- Carries light from an indicator LED on a circuit board to a pinhole in the front wall of a blind drive.
- Datum: inner face of the front wall at z = 0, with the board on the negative side.
- The pinhole is 1 mm across and starts at z = 0.
- A round boss on the wall surrounds it: bore 2.4 mm, from z = 0 to z = -2.8, on the same axis.
- The board's face is at z = -6.2; leave at least 1 mm before it for the LED.
- No load except its own weight and handling at the bench. It must stay in when the drive is knocked.
- Dry rooms. 50,000 a year.

Only a clear path from the LED to the pinhole is needed, so this is a plain rod in clear polycarbonate, 5 mm long. It ends 1.2 mm before the board, which leaves room for the LED and catches most of its light.

The first 2.8 mm are a straight cylinder, 2.25 mm across. In the 2.4 mm bore that leaves 0.075 mm all round, enough for a drop of glue. A 0.3 mm chamfer on the seat end leads it in and still leaves a flat 1.65 mm across, wider than the pinhole.

Beyond the boss the rod tapers by 3 degrees a side to about 2 mm, so it leaves the mould easily. The mould parts where the taper starts, and the gate sits on the side, because a gate mark on either end would scatter the light.

The part in build123d (millimetres):

```python
"""Light pipe. Its seat end lies at z = 0; the other end takes the light."""

from math import radians, tan
from build123d import *

FRONT_DRAFT = 3
LIP_PLAY = 0.15
LEAD_IN = 0.3
PIPE_D = 2.4
PIPE_GRIP = 2.8
PIPE_L = 5


def peg(d, z0, z1, angle=0.0):
    """A round boss or core pin, d across at z0 and narrowing toward z1."""
    base = Plane((0, 0, z0), x_dir=(1, 0, 0), z_dir=(0, 0, 1 if z1 > z0 else -1))
    height = abs(z1 - z0)
    if angle:
        return Solid.make_cone(d / 2, d / 2 - height * tan(radians(angle)), height, base)
    return Solid.make_cylinder(d / 2, height, base)


def rim_at(part, z):
    """The outer edges of the flat face at height z."""
    flats = [f for f in part.faces().filter_by(Plane.XY) if abs(f.center().Z - z) < 1e-4]
    return max(flats, key=lambda f: f.area).outer_wire().edges()


with BuildPart() as pipe:
    add([peg(PIPE_D - LIP_PLAY, 0, -PIPE_GRIP), peg(PIPE_D - LIP_PLAY, -PIPE_GRIP, -PIPE_L, FRONT_DRAFT)])
    chamfer(rim_at(pipe, 0), LEAD_IN)

result = pipe.part
```
